We need the crank that turns a gearmotor's rotation into the 20.8 mm stroke of a shaking laboratory water bath. It sits on the motor's shaft and carries the pin of a link.

All distances along the shaft are from the motor's flange face.
- Shaft: 10 mm across, ending at 32 mm. A flat, 4.2 mm from the axis, runs from 10 mm to the end.
- Motor's boss: ends at 7 mm.
- Link pin: 10.4 mm off the axis and parallel to it. Its shank is 6.03 mm across and 12 mm long, for pressing in. Above the shank is a collar 8 mm across, whose underside must seat at 30 mm.
- Link: near face at 33 mm, so nothing else may reach it.
- Around the axis, a radius of 33 mm is free.

The motor is rated at 1.2 N m and turns at up to 185 rpm, in both push and pull. It must come off the shaft for service. The hood around it is humid. Annual need: 300 pieces.

At the rated torque and mid-stroke the pin carries 1,200 / 10.4 = 115 N, reversing every half turn, so neither the pin nor the shaft joint may work loose.

A plain disc does the job: 32 mm across and 14 mm thick, turned from free-cutting steel and zinc-plated. The diameter follows from the pin. Its 6 mm hole, 10.4 mm off centre, leaves 2.4 mm of metal toward the shaft bore and 2.6 mm toward the rim.

The pin's hole is 0.03 mm smaller than its shank, which gives the press fit. It goes right through, so no air is trapped when the 12 mm shank is pressed in.

An M5 set screw bears on the shaft's flat, so the crank can't slip round and still comes off. Medium-strength thread-locking compound keeps the reversing load from working the screw loose. It enters halfway along, on the side opposite the pin; from the pin's side it would run into the pin. The disc lies from 16 to 30 mm along the shaft, 9 mm clear of the motor's boss. Its edges are chamfered by 0.5 mm.

CAD program (build123d, mm):

```python
"""Crank. Its face toward the motor is at z = 0, 16 mm from the motor's flange face."""

from build123d import *

PLATE = 3
THROW = 10.4
CRANK_D = 32
CRANK_L = 14
SHAFT_D = 10
PIN_D = 6
ON_END = (Align.CENTER, Align.CENTER, Align.MIN)


def bore(plane, points, d, depth=PLATE):
    """Cuts round holes to that depth on both sides of the plane."""
    with Locations(plane), Locations(*points):
        Cylinder(d / 2, 2 * depth, mode=Mode.SUBTRACT)


with BuildPart() as crank:
    Cylinder(CRANK_D / 2, CRANK_L, align=ON_END)
    chamfer(crank.edges().filter_by(GeomType.CIRCLE), 0.5)
    Hole(SHAFT_D / 2)
    bore(Plane.XY, [(THROW, 0)], PIN_D, CRANK_L)
    bore(Plane.YZ.offset(-CRANK_D / 2), [(0, CRANK_L / 2)], 5, CRANK_D / 2)  # M5 set screw onto the shaft's flat

result = crank.part
```
